In a powered ankle orthosis a flat link pushes the foot. One of these pins stands at each end of the link, held from one side only.

Requirements, measured from the face that the pin stands on:

- The link's eye is 5 mm thick, with a bush of 12 mm bore. A 1 mm bush flange and a 1 mm thrust washer, 18 mm across, lie on its two sides, and 0.2 mm of play is wanted on each side.
- The supporting piece has an 8 mm bore, 5 mm deep, and is open to an M5 screw from behind.
- The load is 1,650 N across the pin, at the middle of the eye, each time the wearer leans on the forefoot.
- The link swings up to 35 deg on the pin at each step, without grease, near sweat and floor dirt.
- The pin must come out with one hexagon key. Its screw goes in with medium thread lock.
- Six a year.

A pin held at one end needs a firm root, so I give it a shoulder and draw that against the support with the M5 screw. It is turned from 303 stainless bar, which resists sweat and cuts cleanly, and tapped right through.

The journal is 11.97 mm across and 7.4 mm long: 5 mm of eye, two 1 mm washers and 0.4 mm of play. The screw therefore clamps the pin and never the link. An 18 mm head, 2 mm thick, backs the whole thrust washer.

The spigot is 7.97 mm across and 4.5 mm long, so it stops 0.5 mm short in the 5 mm bore and the shoulder seats.

The load acts 3.7 mm from the face, which makes 6.1 N m. If the hollow spigot bore all of that alone, it would see about 145 MPa. The clamped shoulder takes much of it. The bush sees 1,650 / (12 x 5) = 28 MPa.

The pin does not come out with one key: it takes a screwdriver as well. With a smooth round head, once the shoulder is loose, the thread lock would turn the pin along with the screw. So a slot runs across the head, 1.8 mm wide and 1 mm deep. A blade 1.6 mm thick and 10 mm wide spans the thread in the middle and holds the pin while the key turns the screw. The pin is then drawn out by hand.

That misses the need for one key. Flats on the spigot would spare the screwdriver, but they hold only against matching flats in the support, and its 8 mm bore is round. The lead engineer has to choose: allow the screwdriver, or have the bores of both supports changed.

CAD program (FreeCAD, mm):

```python
"""Pivot pin. z = 0 lies under its head; the spigot points up, and the face that the pin stands on is at z = 7.4."""

import math
import FreeCAD as App
import Part
from FreeCAD import Vector

LINK_T = 5
GAP = 1                             # between links; a thrust washer is as thick
PLAY = 0.2                          # on each side of an eye
LEAD_IN = 0.5
SLIP = 0.03                         # comes off each pilot
JOURNAL_D = 12
PIN_SPIGOT = (8, 4.5)
PIN_HEAD_D = 18
PIN_HEAD_T = 2
PIN_SLOT = (1.8, 1)                 # width and depth, for a 1.6 x 10 mm blade


def chamfered(corners):
    """The outline through corners (radius, z); a third number chamfers that corner."""
    points = []
    for before, at, after in zip(corners[-1:] + corners, corners, corners[1:] + corners[:1]):
        if len(at) == 2:
            points.append(at)
            continue
        for other in (before, after):
            share = at[2] / math.dist(at[:2], other[:2])
            points.append((at[0] + (other[0] - at[0]) * share, at[1] + (other[1] - at[1]) * share))
    return points


def half_section(corners):
    points = [Vector(r, 0, z) for r, z in chamfered(corners)]
    return Part.Face(Part.makePolygon(points + points[:1]))


def journal_length(eye):
    return eye + 2 * (GAP + PLAY)


def shoulder_pin(eye):
    """Head, journal and spigot, tapped M5."""
    journal, spigot, length = (JOURNAL_D - SLIP) / 2, (PIN_SPIGOT[0] - SLIP) / 2, journal_length(eye)
    return [(2.5, -PIN_HEAD_T), (PIN_HEAD_D / 2, -PIN_HEAD_T, LEAD_IN), (PIN_HEAD_D / 2, 0), (journal, 0), (journal, length, 0.2), (spigot, length),
            (spigot, length + PIN_SPIGOT[1], 0.3), (2.5, length + PIN_SPIGOT[1])]


PIVOT_PIN = shoulder_pin(LINK_T)

pin = half_section(PIVOT_PIN).revolve(Vector(0, 0, 0), Vector(0, 0, 1), 360)

# slot to hold the pin by while its screw is turned
slot = Part.makeBox(2 * PIN_HEAD_D, PIN_SLOT[0], PIN_SLOT[1], Vector(-PIN_HEAD_D, -PIN_SLOT[0] / 2, -PIN_HEAD_T))

result = pin.cut(slot)
Part.show(result)
```
